This is the body of a palm-sized quadcopter. Datum: floor level under the centre of the rotor square; y to the tail, z up.

- Four motors, 6 x 15 mm cans, upright at (±23, ±23), top at z 16.8. They enter from above with their leads and plugs (2.8 x 4.3 x 3.9 mm), and can be pushed out again.
- 31 mm propellers, blades between z 17 and 21.5, tips guarded all round.
- Circuit board, underside at z 18.2, four 1.4 x 4 screws at 18 mm from the centre on both axes.
- Battery, 26 x 17 mm and 7 to 7.5 mm thick, slid in from the tail by hand, below z 13.5.
- Power socket, 7 x 4.8 x 7.5 mm, axis at z 18, mouth at y 30 facing the tail, plugged by hand. Its two 1 mm leads run forward under the board.
- Cover with 1.6 mm eyes at y 0, z 17.2, inner faces at x ±20.5.
- Loads: 0.14 N thrust per motor, 20 N thumb on the cover, falls of 24 g from 1.5 m.
- Within 95 x 95 mm. 300,000 a year.

Falls and low mass point to polypropylene, and the volume to injection moulding in one piece. Each propeller runs in a duct with a 32.9 mm bore and a 37 mm lip, which leaves about 1 mm at the tip. Three struts tie the duct to a motor sleeve that ends as the landing foot; the two narrow struts have 2.4 mm keels against knocks.

The sleeve's bore is 6.08 mm, so it clears the can. Four ribs at 5.92 mm grip it, and the wall springs between them. The plug, 2.8 mm thick over its key, goes down through the foot's 4.6 mm hole, which a 2.6 mm slot and the window opposite widen. The slot then takes the leads, and a blade through slot and window pushes the motor out.

The battery slides between floor and roof straps. These are staggered along y, so the mould needs no slides. A sprung finger with a 1.6 mm barb holds the cell. Behind the power socket a fin takes the plug's push; two jaws on its rim take the pull. Pegs of 1.3 mm with sloped tips snap into the cover's eyes.

The part in CadQuery (millimetres):

```python
"""Frame."""

import math
import cadquery as cq

DRAFT = 0.7
ROTOR = 23  # half the side of the rotor square
DUCT_Z0, DUCT_Z1, FLARE_Z = 13.5, 20.5, 18.2
DUCT_BORE_R, DUCT_WALL, LIP_R, LIP_H = 16.45, 0.85, 18.5, 0.4
STRUT_W, STRUT_H, ARM_W = 1.6, 1.7, 2.3
KEEL_W, KEEL_H, KEEL_R = 1.4, 2.4, 14.5  # a keel under each narrow strut takes a knock on the duct
ARM_ANGLE = 240  # the wide strut that carries the leads, in the rear left duct
ROOT_W, ROOT_R, LEAD_WAY, CHEEK_Z = 3.6, 7.4, 1.7, 9
SLEEVE_R, SLEEVE_TOP, FOOT_R, FOOT_HOLE_R = 4.05, 16.7, 3.2, 2.3
SEAT_PLAY, SEAT_DRAFT = 0.08, 0.55  # the bore clears the can
SLEEVE_GRIP, GRIP_RIB_W, GRIP_LAND = 0.08, 0.9, 2.8  # only four ribs are tight on the can; the wall springs between them
ARCH_TOP, ARCH_R, SLEEVE_WINDOW_W = 8, 1, 4.2  # a blade through window and slot pushes a worn motor out by its steel rim
SLOT_W = 2.6  # lead slot opposite the window; both widen the foot's hole, so that the motor's plug goes down through it
RIB_T, RIB_H = 1.1, 2.6
BRIDGE_X, TAIL_BAR_Y = 16.6, 27.5
POST, POST_D, PILOT_D, PILOT_DEPTH = 18, 3, 1.1, 3.9  # 25.5 mm board pattern turned 45 degrees
PEG_Z = 17.2
PEG_D = 1.3
PEG_ROOT_X = 20.4
PEG_TIP_X = 21.2
CRADLE_WALL, CRADLE_PLAY = 1, 0.15
STRAP_Y0, STRAP_Y1, CRADLE_Y = 3.5, 9, 13  # the floor straps lie between the roof straps
STRAP_LEAD_IN = (1.2, 0.6)  # length and height of the slope on each strap's rear edge
CATCH_Y, CATCH_X, CATCH_W, CATCH_T, CATCH_GAP = 12.7, 5, 3.2, (1.7, 1.2), 1  # sprung finger behind the battery, thick at its root on the duct and thin at its tip
BARB_L, BARB_H, BARB_HOLD, BARB_R = 3, 1.9, 55, 0.5  # its barb: a steep face holds, a flat one leads in, and a round tip spares the pouch
SADDLE_W, LEAD_PINCH = 7.2, 0.2  # the board clamps the power leads on a saddle
NEST_W, NEST_H, NEST_PLAY, NEST_LIP = 5, 3.7, 0.1, 0.55  # the power socket's nest
STOP_H, STOP_T, FIN_L, JAW_LAP = 5.5, 0.8, 2, 0.4  # its fin and jaws, which reach above the plug's axis
MOTOR_Z = 16.8
MOTOR_D = 6
MOTOR_L = 15
BOARD_Z = 18.2
CELL_L, CELL_W, CELL_T, CELL_ROOM = 26, 17, 7.5, 0.2  # the cell's largest sizes, and the room over it
CELL_Z = DUCT_Z0 - CELL_ROOM - CELL_T
LEAD_D = 1
POWER_SOCKET_Y = 30
POWER_Z = 18
POWER_PLUG = (5.8, 3.6, 6.5)
POWER_SOCKET_WALL = 0.6
POWER_SOCKET_H = 7.5


def tan(degrees):
    return math.tan(math.radians(degrees))


def rotor_places():
    """Front left, front right, rear right, rear left."""
    return [(ROTOR, -ROTOR), (-ROTOR, -ROTOR), (-ROTOR, ROTOR), (ROTOR, ROTOR)]


def post_places():
    return [(POST, 0), (0, POST), (-POST, 0), (0, -POST)]


def turned(part, angle):
    """The part turned about the z axis."""
    return part.rotate((0, 0, 0), (0, 0, 1), angle)


def block(x, y, width, length, height, taper=DRAFT, z=DUCT_Z0):
    """A drafted block on a rectangle centred at x, y."""
    return cq.Workplane("XY", origin=(x, y, z)).rect(width, length).extrude(height, taper=taper)


def flared_block(x, y, width, length, height):
    """A sharp-cornered block from the ducts' lower edge, which widens upward by the draft."""
    grown = 2 * height * tan(DRAFT)
    return (
        cq.Workplane("XY", origin=(x, y, DUCT_Z0))
        .rect(width, length)
        .workplane(offset=height)
        .rect(width + grown, length + grown)
        .loft(ruled=True)
    )


def duct_bore():
    """The air passage of one duct, with its flared inlet."""
    low = DUCT_BORE_R - (FLARE_Z - DUCT_Z0 + 1) * tan(1)
    return (
        cq.Workplane("XZ")
        .moveTo(low, DUCT_Z0 - 1)
        .lineTo(DUCT_BORE_R, FLARE_Z)
        .tangentArcPoint((LIP_R - 0.7, DUCT_Z1), relative=False)
        .lineTo(LIP_R - 0.7, DUCT_Z1 + 1)
        .lineTo(0, DUCT_Z1 + 1)
        .lineTo(0, DUCT_Z0 - 1)
        .close()
        .revolve(360, (0, 0, 0), (0, 1, 0))
    )


def duct_outside():
    waist, foot = DUCT_BORE_R + DUCT_WALL, DUCT_BORE_R + DUCT_WALL - (FLARE_Z - DUCT_Z0) * tan(1)
    return (
        cq.Workplane("XZ")
        .moveTo(foot, DUCT_Z0)
        .lineTo(waist, FLARE_Z - 0.2)
        .tangentArcPoint((LIP_R, DUCT_Z1 - LIP_H), relative=False)
        .lineTo(LIP_R, DUCT_Z1)
        .lineTo(0, DUCT_Z1)
        .lineTo(0, DUCT_Z0)
        .close()
        .revolve(360, (0, 0, 0), (0, 1, 0))
    )


def lip_shadow(x, y):
    """The ring of room under a duct's lip, where ribs rise as webs so that the mould opens."""
    top = DUCT_Z1 - LIP_H / 2
    return cq.Solid.makeCone(LIP_R + 0.05 + (top - DUCT_Z0) * tan(DRAFT), LIP_R + 0.05, top - DUCT_Z0, cq.Vector(x, y, DUCT_Z0), cq.Vector(0, 0, 1))


def motor_mount():
    """Sleeve, foot and three struts, on the axis of the rear left duct."""
    seat, reach = MOTOR_Z - MOTOR_L, DUCT_BORE_R + 0.3
    bore, low = (MOTOR_D + SEAT_PLAY) / 2, SLEEVE_R - (DUCT_Z0 - seat) * tan(0.6)
    base = cq.Workplane("XY", origin=(0, 0, DUCT_Z0))
    strut = base.box(reach, STRUT_W, STRUT_H, centered=(False, True, False))
    arm = base.box(reach, ARM_W, STRUT_H, centered=(False, True, False))

    keel_foot = KEEL_W / 2 - KEEL_H * tan(1)
    keel = (
        cq.Workplane("XZ")
        .polyline([(0, DUCT_Z0), (0, DUCT_Z0 - KEEL_H), (SLEEVE_R + 1, DUCT_Z0 - KEEL_H), (KEEL_R, DUCT_Z0)])
        .close()
        .extrude(KEEL_W / 2, both=True)
        .intersect(
            cq.Workplane("YZ")
            .polyline([(-KEEL_W / 2, DUCT_Z0), (-keel_foot, DUCT_Z0 - KEEL_H), (keel_foot, DUCT_Z0 - KEEL_H), (KEEL_W / 2, DUCT_Z0)])
            .close()
            .extrude(reach)
        )
    )

    # two cheeks guide the leads under the wide strut
    root = base.box(ROOT_R, ROOT_W, STRUT_H, centered=(False, True, False))
    for side in (1, -1):
        root = root.union(flared_block(ROOT_R / 2, side * (ROOT_W + LEAD_WAY) / 4, ROOT_R, (ROOT_W - LEAD_WAY) / 2, CHEEK_Z - DUCT_Z0))
    root = root.cut(
        cq.Workplane("XZ")
        .polyline([(SLEEVE_R - 0.5, CHEEK_Z - 0.5), (ROOT_R + 1, CHEEK_Z - 0.5), (ROOT_R + 1, DUCT_Z0)])
        .close()
        .extrude(ROOT_W, both=True)
    )
    lead_hole = cq.Workplane("XY", origin=((SLEEVE_R + ROOT_R) / 2 - 0.2, 0, DUCT_Z0)).box(LEAD_WAY, LEAD_WAY - 0.2, STRUT_H, centered=(True, True, False))

    sleeve = (
        cq.Workplane("XZ")
        .moveTo(0, 0)
        .lineTo(0, SLEEVE_TOP)
        .lineTo(SLEEVE_R - 0.06, SLEEVE_TOP)
        .lineTo(SLEEVE_R, DUCT_Z0)
        .lineTo(low, seat)
        .tangentArcPoint((FOOT_R, 0), relative=False)
        .close()
        .revolve(360, (0, 0, 0), (0, 1, 0))
    )
    # bore for the 6 mm can, with its lead-in and its stop
    mouth = bore + (SLEEVE_TOP - 0.4 - seat) * tan(SEAT_DRAFT)
    can_room = (
        cq.Workplane("XZ")
        .polyline([(0, 0), (FOOT_HOLE_R, 0), (FOOT_HOLE_R, seat), (bore, seat), (mouth, SLEEVE_TOP - 0.4), (mouth + 0.2, SLEEVE_TOP), (0, SLEEVE_TOP)])
        .close()
        .revolve(360, (0, 0, 0), (0, 1, 0))
    )
    return (
        strut.union(turned(strut, 120))
        .union(turned(arm, ARM_ANGLE))
        .union(keel)
        .union(turned(keel, 120))
        .union(turned(root, ARM_ANGLE))
        .cut(turned(lead_hole, ARM_ANGLE))
        .union(sleeve)
        .cut(can_room)
        # on the jaws, and over the arches: a motor goes in or out with 15 to 25 N
        .union(turned(grip_ribs(seat, seat), ARM_ANGLE + 90))
        .union(turned(grip_ribs(ARCH_TOP - ARCH_R, ARCH_TOP), ARM_ANGLE))
        .cut(turned(sleeve_arch(SLOT_W), ARM_ANGLE))
        .cut(turned(sleeve_arch(SLEEVE_WINDOW_W), ARM_ANGLE + 180))
    )


def grip_ribs(foot, land):
    """Two ribs in the sleeve's bore, face to face. Their crests have an upright land, and draft above it."""
    crest, top, mouth = (MOTOR_D - SLEEVE_GRIP) / 2, land + GRIP_LAND, SLEEVE_TOP - 1.2
    between = (
        cq.Workplane("XZ")
        .polyline([(0, foot), (crest, foot), (crest, top), (crest + (mouth - top) * tan(SEAT_DRAFT), mouth), (MOTOR_D / 2 + 0.4, SLEEVE_TOP), (0, SLEEVE_TOP)])
        .close()
        .revolve(360, (0, 0, 0), (0, 1, 0))
    )
    return block(0, 0, MOTOR_D + 1, GRIP_RIB_W, SLEEVE_TOP - foot, z=foot).cut(between)


def sleeve_arch(width):
    """An opening through the sleeve's wall, open at the foot."""
    top = width / 2 - ARCH_TOP * tan(1)
    return (
        cq.Workplane("YZ")
        .polyline([(-width / 2, 0), (width / 2, 0), (top, ARCH_TOP), (-top, ARCH_TOP)])
        .close()
        .extrude(SLEEVE_R + 0.5)
        .edges("|X and >Z")
        .fillet(ARCH_R)
    )


def cradle_pocket(y0, y1, z, height):
    """Room for the battery between y0 and y1, widening from the strap at z."""
    half, grown = CELL_W / 2 + CRADLE_PLAY, abs(height) * tan(DRAFT)
    return (
        cq.Workplane("XZ", origin=(0, y0, 0))
        .polyline([(-half, z), (half, z), (half + grown, z + height), (-half - grown, z + height)])
        .close()
        .extrude(y0 - y1)
    )


def cradle_openings():
    """The pockets that open upward, over the floor straps."""
    return [cradle_pocket(y0, y1, CELL_Z, DUCT_Z0 + CRADLE_WALL - CELL_Z) for y0, y1 in ((STRAP_Y0, STRAP_Y1), (-STRAP_Y1, -STRAP_Y0))]


def battery_cradle():
    floor, half = CELL_Z - CRADLE_WALL, CELL_W / 2 + CRADLE_PLAY + CRADLE_WALL + 0.12
    grown = (DUCT_Z0 - floor) * tan(DRAFT)
    cradle = (
        cq.Workplane("XZ", origin=(0, -CRADLE_Y, 0))
        .polyline([(-half, floor), (half, floor), (half + grown, DUCT_Z0), (half + grown, DUCT_Z0 + CRADLE_WALL), (-half - grown, DUCT_Z0 + CRADLE_WALL), (-half - grown, DUCT_Z0)])
        .close()
        .extrude(-2 * CRADLE_Y)
    )
    for pocket in cradle_openings():
        cradle = cradle.cut(pocket)
    for y0, y1 in ((-CRADLE_Y, -STRAP_Y1), (-STRAP_Y0, STRAP_Y0), (STRAP_Y1, CRADLE_Y)):
        cradle = cradle.cut(cradle_pocket(y0, y1, DUCT_Z0, floor - DUCT_Z0))

    # the walls are cut back under the roof straps
    cutbacks = [
        [(side * (STRAP_Y1 + 0.3), floor), (side * CRADLE_Y, floor), (side * CRADLE_Y, DUCT_Z0 - 2), (side * (STRAP_Y1 + 1.2), DUCT_Z0 - 4)]
        for side in (1, -1)
    ]
    cutbacks.append([(0.3 - STRAP_Y0, floor), (STRAP_Y0 - 0.3, floor), (STRAP_Y0 - 0.9, DUCT_Z0 - 3.5), (0.9 - STRAP_Y0, DUCT_Z0 - 3.5)])
    for points in cutbacks:
        cradle = cradle.cut(cq.Workplane("YZ").polyline(points).close().extrude(CELL_W, both=True))

    roof_end, inside = CATCH_Y - CATCH_GAP, CELL_W / 2 + CRADLE_PLAY
    # the rear roof strap ends short of the catch
    cradle = cradle.cut(cq.Workplane("XY", origin=(0, roof_end, DUCT_Z0)).box(2 * inside, CRADLE_Y, CRADLE_WALL, centered=(True, False, False)))

    # lead-ins
    run, rise = STRAP_LEAD_IN
    slopes = [[(y - run, CELL_Z), (y, CELL_Z - rise), (y, CELL_Z)] for y in (STRAP_Y1, -STRAP_Y0)]
    slopes += [[(y - run, DUCT_Z0), (y, DUCT_Z0), (y, DUCT_Z0 + rise)] for y in (roof_end, STRAP_Y0, -STRAP_Y1)]
    for points in slopes:
        cradle = cradle.cut(cq.Workplane("YZ").polyline(points).close().extrude(inside, both=True))

    # the battery's stop
    stop = cq.Workplane("XY", origin=(0, -CELL_L / 2 - RIB_T / 2, DUCT_Z0 - 2.5)).box(6, RIB_T, 2.5 + CRADLE_WALL, centered=(True, True, False))
    return cradle.union(stop)


def battery_catch():
    """A finger across the cell's end. A cell 7 to 7.5 thick lifts it 0.9 to 1.4 mm, goes in with 3 to 5 N and is pulled out with 4 to 9 N."""
    root, tip = CATCH_T
    barb = (
        cq.Workplane("YZ", origin=(-CATCH_X, CATCH_Y, DUCT_Z0))
        .polyline([(0, 0), (BARB_H / tan(BARB_HOLD), -BARB_H), (CATCH_W, 0)])
        .close()
        .extrude(BARB_L)
        .edges("<Z")
        .fillet(BARB_R)
    )
    return (
        cq.Workplane("XZ", origin=(0, CATCH_Y, DUCT_Z0))
        .polyline([(-CATCH_X, 0), (CELL_W / 2 + 1, 0), (CELL_W / 2 + 1, root), (CATCH_X, root), (-CATCH_X, tip)])
        .close()
        .extrude(-CATCH_W)
        .union(barb)
    )


def socket_nest():
    """Ribs on the tail bar. A fin between the leads takes the plug's push and two jaws on the socket's rim its pull, both on its axis, so that the socket cannot tip."""
    length, middle = POWER_SOCKET_H + 2 * NEST_PLAY, POWER_SOCKET_Y - POWER_SOCKET_H / 2
    width, jaws = POWER_PLUG[0] + 2 * (POWER_SOCKET_WALL + NEST_PLAY), middle + length / 2 - TAIL_BAR_Y
    nest = (
        block(0, (POST + middle) / 2, RIB_T, middle - POST, NEST_H)
        .union(block(0, middle, NEST_W, length + 2 * RIB_T, NEST_H))
        .cut(flared_block(0, middle, NEST_W - 2 * RIB_T, length, NEST_H))
    )
    gap = jaws - RIB_T / 2  # between the tail bar and the jaws' rear wall
    jaw_ring = (
        block(0, TAIL_BAR_Y + (jaws + STOP_T) / 2, width + 2 * STOP_T, jaws + STOP_T, STOP_H)
        .union(block(0, TAIL_BAR_Y, 2 * 7, RIB_T, STOP_H))
        .cut(flared_block(0, TAIL_BAR_Y + jaws - gap / 2, width, gap, STOP_H))
    )
    fin_end = middle - length / 2
    fin = block(0, fin_end - FIN_L / 2, STOP_T, FIN_L, STOP_H)
    # under the board's tip the fin runs on to the post
    low_fin = block(0, (POST + fin_end) / 2, STOP_T, fin_end - POST, BOARD_Z - DUCT_Z0)
    return nest.union(jaw_ring).union(fin).union(low_fin)


def socket_room():
    """For the power socket, and over the nest's lip and between its jaws for its plug."""
    width, floor = POWER_PLUG[0] + 2 * (POWER_SOCKET_WALL + NEST_PLAY), POWER_Z - POWER_PLUG[1] / 2 - POWER_SOCKET_WALL
    socket = block(0, POWER_SOCKET_Y - POWER_SOCKET_H / 2, width, POWER_SOCKET_H + 2 * NEST_PLAY, NEST_H, taper=-DRAFT, z=floor)
    plug = block(0, POWER_SOCKET_Y, width - 2 * (NEST_PLAY + JAW_LAP), 4 * RIB_T, NEST_H, taper=-DRAFT, z=floor + NEST_LIP)
    return socket.union(plug)


def canopy_peg():
    """The canopy's tab rides over the slope and snaps under it; the roots centre the canopy."""
    foot, height = (PEG_D + 0.3) / 2, 2.9
    top = foot - height * tan(DRAFT)
    side = cq.Workplane("YZ", origin=(POST, 0, PEG_Z))
    return (
        side.polyline([(-foot, -height), (foot, -height), (top, 0), (-top, 0)])
        .close()
        .extrude(PEG_ROOT_X - POST)
        .union(cq.Workplane("YZ", origin=(POST, 0, PEG_Z)).circle(PEG_D / 2).extrude(PEG_TIP_X - POST))
        .cut(
            cq.Workplane("XZ")
            .polyline([(PEG_TIP_X, PEG_Z - 0.2), (PEG_TIP_X, PEG_Z + 1), (PEG_TIP_X - 1, PEG_Z + 1)])
            .close()
            .extrude(PEG_D, both=True)
        )
    )


def make_frame():
    bridges = [((BRIDGE_X, 0), RIB_T, 2 * 7.5), ((0, POST), 2 * 7, RIB_T), ((0, -POST), 2 * 7, RIB_T), ((-BRIDGE_X, 0), RIB_T, 2 * 7.5), ((0, TAIL_BAR_Y), 2 * 7, RIB_T)]
    cradle = battery_cradle()

    # where a bridge or the cradle meets a duct, a web rises to the lip
    web_h = DUCT_Z1 - DUCT_Z0
    webs = block(CELL_W / 4 + 0.5, CATCH_Y + CATCH_W / 2, CELL_W / 2 + 1, CATCH_W, web_h, taper=-DRAFT)  # the catch's root
    for side in (1, -1):
        webs = webs.union(block(0, side * (STRAP_Y1 + CRADLE_Y) / 2, cradle.val().BoundingBox().xlen, CRADLE_Y - STRAP_Y1, web_h, taper=-DRAFT))
    for (x, y), width, length in bridges:
        webs = webs.union(block(x, y, width, length, web_h, taper=-DRAFT))
    webs = webs.intersect(cq.Workplane(obj=cq.Compound.makeCompound([lip_shadow(x, y) for x, y in rotor_places()])))

    pod = motor_mount().translate((ROTOR, ROTOR, 0)).mirror("YZ", union=True).mirror("XZ", union=True)

    ribs = cq.Sketch()
    for centre, width, length in bridges:
        ribs = ribs.push([centre]).rect(width, length).reset()
    # ribs from the cradle to the side and front posts
    side_start, front_start = CELL_W / 2, CRADLE_Y - 2
    ribs = ribs.push([((side_start + POST) / 2, 0), (-(side_start + POST) / 2, 0)]).rect(POST - side_start, RIB_T).reset()
    ribs = ribs.push([(0, -(front_start + POST) / 2)]).rect(RIB_T, POST - front_start).reset().clean()

    frame = (
        cq.Workplane("XY", origin=(0, 0, DUCT_Z0))
        .placeSketch(ribs)
        .extrude(RIB_H, taper=DRAFT)
        .union(block(0, POST, SADDLE_W, RIB_T, BOARD_Z - LEAD_D + LEAD_PINCH - DUCT_Z0))
        .union(cradle)
        .union(battery_catch())
        .union(socket_nest())
        .cut(socket_room())
        .union(webs)
    )
    outside, bore = duct_outside(), duct_bore()
    for x, y in rotor_places():
        frame = frame.union(outside.translate((x, y, 0))).cut(bore.translate((x, y, 0)))
    frame = frame.union(pod)

    for x, y in post_places():
        frame = frame.union(cq.Workplane("XY", origin=(x, y, DUCT_Z0)).circle(POST_D / 2 + 0.05).extrude(BOARD_Z - DUCT_Z0, taper=DRAFT))
    peg = canopy_peg()
    frame = frame.union(peg).union(turned(peg, 180))
    for x, y in post_places():
        pilot = cq.Solid.makeCone(
            PILOT_D / 2 - PILOT_DEPTH * tan(DRAFT) / 2,
            PILOT_D / 2 + PILOT_DEPTH * tan(DRAFT) / 2,
            PILOT_DEPTH,
            cq.Vector(x, y, BOARD_Z - PILOT_DEPTH),
            cq.Vector(0, 0, 1),
        )
        frame = frame.cut(cq.Workplane(obj=pilot))
    return frame


result = make_frame()
```
